- Keeps water out where a cable enters a plug, to IP67, for any jacket from 8.7 to 10.2 mm.
- Datum: the end face of the plug's threaded tail, 14.4 mm across, lengths toward the cable.
- Crimp barrel: 9.5 mm across, reaches 15 mm. The cable's jacket begins behind it.
- Screw cap: its bore narrows from 14.4 to 14 mm, with a floor at 22.5 mm. Water must not pass along this bore either, and the cap must be able to turn round the seal.
- Thrust ring on the cap's floor: a cone at 15° to its axis, 12.8 mm wide at its mouth at 18.5 mm and narrowing toward the floor. The cap drives it home.
- Fitted by hand on site, slid over the cable before crimping.
- −40 to 125 °C. 100,000 a year.

One sleeve covers the barrel and grips the jacket behind it, so the seal uses length that the crimp needs anyway. It is compression moulded in silicone, soft enough to follow the range of jackets at −40 °C.

- It is 23.1 mm long when free. The cap shortens it by 0.9 mm, which presses it on the plug's tail.
- Over the barrel the bore is 9.6 to 9.8 mm, an easy slide. Behind it the bore is 9.2 mm: a thin jacket slips through, and the thickest stretches it by 11%.
- The end steps down to 12.5 mm and enters the cone, which squeezes it on the cable.
- The body is 13.8 mm across and clears the cap on a thin jacket. Only one narrow lip of 14.9 mm then touches the bore. It seals there, and it drags little as the cap turns. The thickest jacket swells the body behind the barrel to 14.5 mm. The bore is 14.1 mm there, so the body rubs on it too.

Grip on the thinnest jacket is the weak point and needs a test, as does closing the cap on the thickest. There the end swells to 13.3 mm, wider than the cone's mouth, and the cone has room for only about half the rubber that should enter it. The cap must push the rest back toward the barrel, and so turns harder.

The model, in CadQuery:

```python
"""Cable seal. Drawn as moulded; in the ring's cone its bore closes to under 8 where no cable stops it."""

import cadquery as cq

SHOULDER = 20.5
TAIL_END = 29.5
BARREL_D = 9.5
CAP_FLOOR = 31.5
RING_H = 4
SEAL_D, SEAL_BORE = 13.8, 9.2  # for unscreened 25 mm2 cable with a jacket of 8.7 to 10.2
SEAL_END_D, SEAL_LIP_D = 12.5, 14.9  # the cap's bore seals and slips on the narrow lip
WEDGE, SEAL_SQUEEZE = 3.7, 0.9  # screwing the cap home drives the cone so far over the seal, and shortens the seal so much
SEAL_L = SHOULDER + CAP_FLOOR - RING_H + WEDGE - TAIL_END + SEAL_SQUEEZE
SEAL_SHOULDER = SEAL_L - WEDGE - 1.2

r, lip, bore, end, barrel = SEAL_D / 2, SEAL_LIP_D / 2, SEAL_BORE / 2, SEAL_END_D / 2, BARREL_D / 2

result = (
    cq.Workplane("XZ")
    .polyline([
        (barrel + 0.15, 0), (r, 0), (r, SEAL_SHOULDER - 2), (lip, SEAL_SHOULDER - 1.5), (lip, SEAL_SHOULDER - 1.1), (r, SEAL_SHOULDER),
        (end, SEAL_SHOULDER), (end, SEAL_L - 0.6), (end - 0.3, SEAL_L), (bore, SEAL_L), (bore, SEAL_SHOULDER - 1.4),
        (barrel + 0.05, SEAL_SHOULDER - 2.2),
    ])
    .close()
    .revolve(360, (0, 0, 0), (0, 1, 0))
)
```
